A water cannon's nozzle carries an actuator on one side and a thermal camera on the other. One part holds both to the barrel; 100 are needed a year.

Datum: nozzle axis, z = 0 on the front face of the barrel's flange (116 mm across).
- Barrel: 87.5 mm in diameter. Six M6 screws on a 99 mm circle, the first at 30° from x, fix the flange and can pass through this part. Their heads are 6 mm high.
- Actuator, on the front side: M5 threads at (72, ±18) and (104, ±18). Its rod, at x 80, pushes and pulls along the axis with up to 750 N.
- Camera, 0.9 kg, on the front side: M5 threads at (-92, ±42) and (-74, ±42). Its body, x -118 to -66 and y ±28, reaches back past this part to z -134.
- A sleeve slides back over the barrel to z 16.
- Spray and heat.

The sliding sleeve limits the thickness: it comes back to z 16, and the 6 mm screw heads must fit under it. An 8 mm plate puts their tops at z 14 and leaves 2 mm.

That is enough for the load. The actuator's 750 N acts 22 mm outside the flange's edge, so when it pushes, 16.5 N m bends a section at least 54 mm wide: 29 MPa. When it pulls, only the screws hold the plate down. The nearest two are 37 mm from the rod, so 27.8 N m bends the 71 mm that the holes leave there: 37 MPa, far below the alloy's yield of about 240 MPa. I choose 6061-T6, which is light on the tilting barrel and resists water once anodised.

A flat plate does the whole job, so it is laser cut, its screw holes are drilled, and tumbling breaks the edges. The 87.9 mm hole slips over the barrel, and the flange's own six screws clamp the plate, so it needs none of its own there.

Round the barrel the plate is up to 120 mm wide and covers the flange. Toward the actuator it narrows to 54 mm. On the other side it ends in two ears, one for each pair of camera screws. The camera's body passes between them, 2 mm clear of the plate.

The model, in FreeCAD:

```python
"""Nozzle yoke."""

import FreeCAD as App
import Part
from FreeCAD import Vector
from math import cos, radians, sin, tan

SIDES = (-1, 1)  # left, right
FREE = {3: 3.4, 4: 4.5, 5: 5.5, 6: 6.6, 8: 9, 10: 11, 12: 13.5}  # ISO 273 clearance holes


def polar(radius, angle, centre=(0, 0)):
    return centre[0] + radius * cos(radians(angle)), centre[1] + radius * sin(radians(angle))


def ring_of(radius, count, start=0):
    return [polar(radius, start + 360 * k / count) for k in range(count)]


def mirrored(points):
    """Each point on the left and on the right of the x axis."""
    return [(x, side * y) for x, y in points for side in SIDES]


SPINDLE_SCREWS = ring_of(49.5, 6, 30)
BARREL_D = 88
YOKE_T = 8
BARREL_GAP = 0.25
ACTUATOR_SCREWS, THERMAL_SCREWS = mirrored([(72, 18), (104, 18)]), mirrored([(-92, 42), (-74, 42)])


def outline(points):
    """A closed face through points (u, v, corner), where corner is a radius."""
    corners = [Vector(u, v, 0) for u, v, r in points]
    arcs = []
    for k, (u, v, r) in enumerate(points):
        corner = corners[k]
        before = (corners[k - 1] - corner).normalize()
        after = (corners[(k + 1) % len(corners)] - corner).normalize()
        middle = (before + after).normalize()
        angle = before.getAngle(after) / 2
        setback = r / tan(angle)
        arcs.append((corner + before * setback, corner + middle * (r / sin(angle) - r), corner + after * setback))
    edges = []
    for k, (start, middle, end) in enumerate(arcs):
        edges.append(Part.LineSegment(arcs[k - 1][2], start).toShape())
        edges.append(Part.Arc(start, middle, end).toShape())
    return Part.Face(Part.Wire(edges))


def holes(points, radius):
    return [Part.makeCylinder(radius, YOKE_T, Vector(x, y, 0)) for x, y in points]


BARREL_R = BARREL_D / 2 - BARREL_GAP

half = [(111, 27, 8), (64, 27, 10), (36, 60, 30), (-20, 60, 40), (-101, 52, 6), (-101, 32, 3), (-64, 32, 3)]
yoke = outline(half + [(x, -y, r) for x, y, r in half[::-1]]).extrude(Vector(0, 0, YOKE_T))
yoke = yoke.cut(
    holes([(0, 0)], BARREL_R + 0.2)
    + holes(SPINDLE_SCREWS, FREE[6] / 2)
    + holes(ACTUATOR_SCREWS + THERMAL_SCREWS, FREE[5] / 2)
)

result = yoke
Part.show(result)
```
